A salon head bath needs a base that joins its two hinges to a column at the crown end and hides two 10 mm hoses; 2,000 a year, in warm soapy water. From the hinge axis (x from the middle, y toward the neck, z up), its arms lie against side plates at x = ±104.2, leaning 1°, on 6 mm sleeves at (y, z) = (−21.9, −27.3) and (−40.4, −46.0) whose screws go into loose tapped plates, 4.76 thick and 11 wide with an upright lug 6 wide in the middle, behind the wall, while hinge covers of radius 28 surround the axis. A water divider stands at z = −23 on M4 screws at (±14.5, −126.5), its hose tails pointing down at (±9, −113); a cap is screwed down at (±28.5, −113, −11.5), and an underside cover at (±111.2, −54.9), (±92.1, −91.6) and (±59.0, −109.9) brings up to 300 N from a foot at y = −108.

The foot's 300 N acts 77 mm from the sleeves, so each arm carries about 11.5 N·m. I mould a U-shaped channel in PP-GF30, open below, with 2.6 mm walls. An arm about 34 mm wide and 25 mm high then sees some 15 MPa, and the hoses lie inside it.

The two sleeves on each side are 26.3 mm apart and take up to about 500 N each. On 6 × 2.6 mm of wall that is 32 MPa for a moment's lean. Their 6.1 mm holes run across the draw, so they are drilled in a jig instead of needing slides.

Two slotted ribs in each arm hold the loose tapped plate in line while its screws are driven. The column's deck has one slot for both hose tails, a low lip that locates the cap, and two bosses for its screws. Six more bosses, tied to the inner wall by ribs, take the cover. Walls have 1° of draft and ribs 0.6°, and the upper edges are rounded R7.

The part in CadQuery (millimetres):

```python
"""Frame. The origin lies 115 below the hinge axis, midway between the arms; z points up."""

import math
import cadquery as cq

DRAFT = 1  # degrees, on moulded walls
RIB_DRAFT = 0.6  # on ribs, bosses and bores
HINGE_Z = 115
TIE_T = 1.3
M4_CLEARANCE = 4.3
HOUSING_R = 28
CRADLE_SCREWS_S = (35, 61)
CRADLE_SCREWS_V = -2
SLEEVE_HOLE = 6.1
NUT_PLATE_T, NUT_PLATE_W, NUT_LUG, NUT_PLAY, NUT_RIB = 4.76, 11, (6, 11), 0.2, (12, 1.9)
RAMP_ANGLE, RAMP_R, RAMP_Z = 48, 90, 51  # the frame's centre line, seen from the side
FRAME_TOP, FRAME_RIM, FRAME_SOLE, FRAME_WALL, FRAME_EDGE_R = 14, -11.5, -14, 2.6, 7  # from that line
FRAME_OUTER, FRAME_INNER = (138, -131, 88), (103.5, -103, 60)  # half width, front, corner radius
FRAME_END_GAP = 0.3  # round the housings
COLUMN_Y, COLUMN_SIZE, COLUMN_BLEND_R, DECK_Z = -113, (84, 48), 5, 92
DECK_SLOT, DECK_LIP = (37, 18), (1.5, 2.5)
COVER_BOSS_INSET = 8.7
COVER_BOSS_D = 7
COVER_PILOT = 2.8
COVER_PAD_D = 10.6
COVER_BOSS_ANGLES = (10, 45, 77)
CAP_WALL = 2.5
CAP_SCREW_X = 28.5
CAP_WELL_Z = 106
MANIFOLD_W = 38
MANIFOLD_SCREW = (14.5, -126.5)
SIDES = (-1, 1)


def sin(degrees):
    return math.sin(math.radians(degrees))


def cos(degrees):
    return math.cos(math.radians(degrees))


def tan(degrees):
    return math.tan(math.radians(degrees))


def drafted(tip_d, length, place, down=False):
    """A round boss with its tip at the place; it widens upward, or downward."""
    tip, root = tip_d / 2, tip_d / 2 + length * tan(RIB_DRAFT)
    return cq.Solid.makeCone(tip, root, length, cq.Vector(*place), cq.Vector(0, 0, -1 if down else 1))


def cored(mouth_d, depth, place, down=False):
    """A moulded hole with its mouth at the place; it narrows upward, or downward."""
    mouth, floor = mouth_d / 2, mouth_d / 2 - depth * tan(RIB_DRAFT)
    return cq.Solid.makeCone(mouth, floor, depth, cq.Vector(*place), cq.Vector(0, 0, -1 if down else 1))


def hanging_rib(reach, thick, length):
    """A rib from the origin toward +x; it hangs down and narrows to its tip."""
    rib = cq.Workplane("XY").center(reach / 2, 0).rect(reach, thick).extrude(length, taper=RIB_DRAFT)
    return rib.rotate((0, 0, 0), (1, 0, 0), 180)


RAMP_STRAIGHT = (HINGE_Z - RAMP_Z) / sin(RAMP_ANGLE) - RAMP_R * tan(RAMP_ANGLE / 2)
RAMP_FLAT_Y = -RAMP_STRAIGHT * cos(RAMP_ANGLE) - RAMP_R * sin(RAMP_ANGLE)
RAMP_END = RAMP_STRAIGHT + RAMP_R * math.radians(RAMP_ANGLE)
FRAME_BASE_Z = RAMP_Z + FRAME_SOLE


def ramp(s, v=0):
    """(y, z) at s along the frame's centre line from the hinge axis, and v above that line."""
    if s <= RAMP_STRAIGHT:
        return (-s * cos(RAMP_ANGLE) - v * sin(RAMP_ANGLE), HINGE_Z - s * sin(RAMP_ANGLE) + v * cos(RAMP_ANGLE))
    angle = math.degrees(max(RAMP_END - s, 0) / RAMP_R)
    return (RAMP_FLAT_Y + (RAMP_R - v) * sin(angle) - max(s - RAMP_END, 0), RAMP_Z + RAMP_R - (RAMP_R - v) * cos(angle))


def ramp_height(y, v=0):
    knee_y, knee_z = ramp(RAMP_STRAIGHT, v)
    if y > knee_y:
        return knee_z + (y - knee_y) * tan(RAMP_ANGLE)
    return RAMP_Z + RAMP_R - math.sqrt((RAMP_R - v) ** 2 - max(y - RAMP_FLAT_Y, 0) ** 2)


CRADLE_SCREWS = [ramp(s, CRADLE_SCREWS_V) for s in CRADLE_SCREWS_S]


def inner_wall_x(z):
    """The frame's inboard face, which leans by its draft."""
    return FRAME_INNER[0] + (z - FRAME_BASE_Z) * tan(DRAFT)


def sleeve_x(z):
    """The outboard end of a sleeve, on the nut plate."""
    return inner_wall_x(z) + FRAME_WALL


NUT_PLATE_SPAN = math.dist(*CRADLE_SCREWS)
NUT_PLATE_SLOPE = math.degrees(math.asin((CRADLE_SCREWS[0][1] - CRADLE_SCREWS[1][1]) / NUT_PLATE_SPAN))


def nut_plate_plane():
    """On the inside of the frame's inner wall; Z lies toward +x."""
    high, low = (cq.Vector(sleeve_x(z), y, z) for y, z in CRADLE_SCREWS)
    return cq.Plane(origin=(high + low) * 0.5, xDir=high - low, normal=cq.Vector(cos(DRAFT), 0, -sin(DRAFT)))


def nut_plate_ribs():
    """Two slotted ribs in each arm of the frame hold a nut plate in line with its holes."""
    plane, (reach, thick) = nut_plate_plane(), NUT_RIB
    x, y, z = plane.origin.toTuple()
    height = 3 * NUT_PLATE_W
    slot_top = plane.origin + plane.yDir * (NUT_PLATE_W / 2 + NUT_PLAY)
    below = cq.Workplane(cq.Plane(origin=slot_top, xDir=plane.xDir, normal=plane.yDir * -1)).rect(200, 200).extrude(100)
    slot = (
        cq.Workplane("XY", origin=(x, y, z - NUT_PLATE_W))
        .rect(2 * (NUT_PLATE_T + 2 * NUT_PLAY), NUT_PLATE_SPAN)
        .extrude(height, taper=RIB_DRAFT)
        .intersect(below)
    )
    ribs = cq.Workplane("XY")
    for side in SIDES:
        aside = side * (NUT_LUG[0] + thick + NUT_PLAY) / 2
        place = (x - 1, y + aside, z + aside * tan(NUT_PLATE_SLOPE) + height - 2)
        ribs = ribs.union(hanging_rib(reach, thick, height).translate(place))
    ribs = ribs.cut(slot)
    return ribs.union(ribs.mirror("YZ"))


def under_ramp(v):
    """All that lies under the frame's centre line, raised by v."""
    start, end = ramp(-40, v), ramp(RAMP_END + 110, v)
    return (
        cq.Workplane("YZ", origin=(-220, 0, 0))
        .polyline([ramp(RAMP_END, v), end, (end[0], -40), (90, -40), (90, start[1]), start, ramp(RAMP_STRAIGHT, v)])
        .threePointArc(ramp((RAMP_STRAIGHT + RAMP_END) / 2, v), ramp(RAMP_END, v))
        .close()
        .extrude(440)
    )


def frame_prism(inset):
    """The U seen from above, rising with draft."""
    half, front, corner = FRAME_OUTER
    inner_half, inner_front, inner_corner = FRAME_INNER
    outer_r, inner_r = corner - inset, inner_corner + inset
    outer_x, inner_x, end = half - inset, inner_half + inset, 5 - inset
    return (
        cq.Workplane("XY", origin=(0, 0, FRAME_BASE_Z))
        .moveTo(-outer_x, end)
        .lineTo(-outer_x, front + corner)
        .tangentArcPoint((outer_r, -outer_r))
        .lineTo(half - corner, front + inset)
        .tangentArcPoint((outer_r, outer_r))
        .lineTo(outer_x, end)
        .lineTo(inner_x, end)
        .lineTo(inner_x, inner_front + inner_corner)
        .tangentArcPoint((-inner_r, -inner_r))
        .lineTo(inner_corner - inner_half, inner_front - inset)
        .tangentArcPoint((-inner_r, inner_r))
        .lineTo(-inner_x, end)
        .close()
        .extrude(HINGE_Z, taper=DRAFT)
    )


def column_prism(inset, top):
    return (
        cq.Workplane("XY", origin=(0, COLUMN_Y, FRAME_BASE_Z))
        .slot2D(*(size - 2 * inset for size in COLUMN_SIZE))
        .extrude(top - FRAME_BASE_Z, taper=DRAFT)
    )


def frame_body(inset):
    """The U and its column, solid down to the sole, less a wall of that thickness."""

    def on_top(edge):
        p = edge.positionAt(0.5)
        return abs(p.z - ramp_height(p.y, FRAME_TOP - inset)) < 0.01

    def on_seam(edge):
        p = edge.positionAt(0.5)
        reach = math.hypot(max(abs(p.x) - (COLUMN_SIZE[0] - COLUMN_SIZE[1]) / 2, 0), p.y - COLUMN_Y)
        column_r = COLUMN_SIZE[1] / 2 - inset - (p.z - FRAME_BASE_Z) * tan(DRAFT)
        return abs(reach - column_r) < 0.01 and FRAME_BASE_Z + 1 < p.z < RAMP_Z + FRAME_TOP + 1 and abs(p.x) > 30

    return (
        frame_prism(inset)
        .intersect(under_ramp(FRAME_TOP - inset))
        .faces()
        .filter(lambda f: abs(f.normalAt().z) < 0.05 and f.Center().y < -5)
        .edges()
        .filter(on_top)
        .fillet(FRAME_EDGE_R - inset)
        .union(column_prism(inset, DECK_Z - inset))
        .edges()
        .filter(on_seam)
        .fillet(COLUMN_BLEND_R + inset)
    )


def drum_room():
    """What the two housings take from the ends of the frame and its cover; each can be drawn off outward."""
    length = 3 * FRAME_OUTER[0]
    return cq.Workplane("YZ", origin=(-length / 2, 0, HINGE_Z)).circle(HOUSING_R + FRAME_END_GAP).extrude(length)


def cover_screws():
    """Each cover screw: x, y, the height of its pad, and the way to the frame's inner wall."""
    half, front, corner = FRAME_INNER
    for side in SIDES:
        for angle in COVER_BOSS_ANGLES:
            reach = corner + COVER_BOSS_INSET
            x, y = side * (half - corner + reach * cos(angle)), front + corner - reach * sin(angle)
            yield x, y, ramp_height(y + COVER_PAD_D / 2, FRAME_RIM) + 2.5, math.degrees(math.atan2(sin(angle), -side * cos(angle)))


COVER_SCREWS = list(cover_screws())
DECK_SIZE = tuple(size - 2 * (DECK_Z - FRAME_BASE_Z) * tan(DRAFT) for size in COLUMN_SIZE)
MANIFOLD_SCREWS = [(side * MANIFOLD_SCREW[0], MANIFOLD_SCREW[1]) for side in SIDES]
CAP_SCREWS = [(side * CAP_SCREW_X, COLUMN_Y) for side in SIDES]


def deck_openings():
    # For the hose tails and the manifold's screws
    return (
        cq.Workplane("XY", origin=(0, 0, DECK_Z))
        .pushPoints([(0, COLUMN_Y)])
        .slot2D(*DECK_SLOT)
        .pushPoints(MANIFOLD_SCREWS)
        .circle(M4_CLEARANCE / 2)
        .extrude(-FRAME_WALL)
    )


seat = CAP_WELL_Z - CAP_WALL

bosses = cq.Workplane("XY")  # screw bosses tied to the wall
for x, y, z, way in COVER_SCREWS:
    tie = hanging_rib(COVER_BOSS_INSET, TIE_T + 1, 45).rotate((0, 0, 0), (0, 0, 1), way).translate((x, y, z + 46))
    bosses = bosses.union(drafted(COVER_BOSS_D, 45, (x, y, z))).union(tie)

room = frame_body(FRAME_WALL).cut(bosses).cut(nut_plate_ribs())

# lips locate the cap and two bosses take its screws
seats = (
    cq.Workplane("XY", origin=(0, COLUMN_Y, DECK_Z))
    .slot2D(*(size - 2 * CAP_WALL - 0.6 for size in DECK_SIZE))
    .extrude(DECK_LIP[1])
    .cut(
        cq.Workplane("XY", origin=(0, COLUMN_Y, DECK_Z))
        .slot2D(*(size - 2 * CAP_WALL - 0.6 - 2 * DECK_LIP[0] for size in DECK_SIZE))
        .extrude(DECK_LIP[1])
    )
    .cut(cq.Workplane("XY", origin=(0, COLUMN_Y, DECK_Z)).box(MANIFOLD_W + 4, COLUMN_SIZE[1], 4 * DECK_LIP[1]))
)
for x, y in CAP_SCREWS:
    seats = seats.union(drafted(COVER_BOSS_D, seat - DECK_Z, (x, y, seat), down=True))

holes = deck_openings()
for x, y, z, _ in COVER_SCREWS:
    depth = ramp_height(y - COVER_PILOT / 2, FRAME_TOP - FRAME_WALL) - z - 0.5
    holes = holes.union(cored(COVER_PILOT, depth, (x, y, z)))
for x, y in CAP_SCREWS:
    holes = holes.union(cored(COVER_PILOT, seat - DECK_Z + 0.5, (x, y, seat), down=True))
for side in SIDES:
    for y, z in CRADLE_SCREWS:
        holes = holes.union(
            cq.Solid.makeCylinder(
                SLEEVE_HOLE / 2, 2 * FRAME_WALL, cq.Vector(side * FRAME_INNER[0], y, z), cq.Vector(side, 0, 0)
            )
        )

result = (
    frame_body(0)
    .cut(room)
    .cut(under_ramp(FRAME_RIM))
    .cut(drum_room())
    .union(seats)
    .cut(holes)
)
```
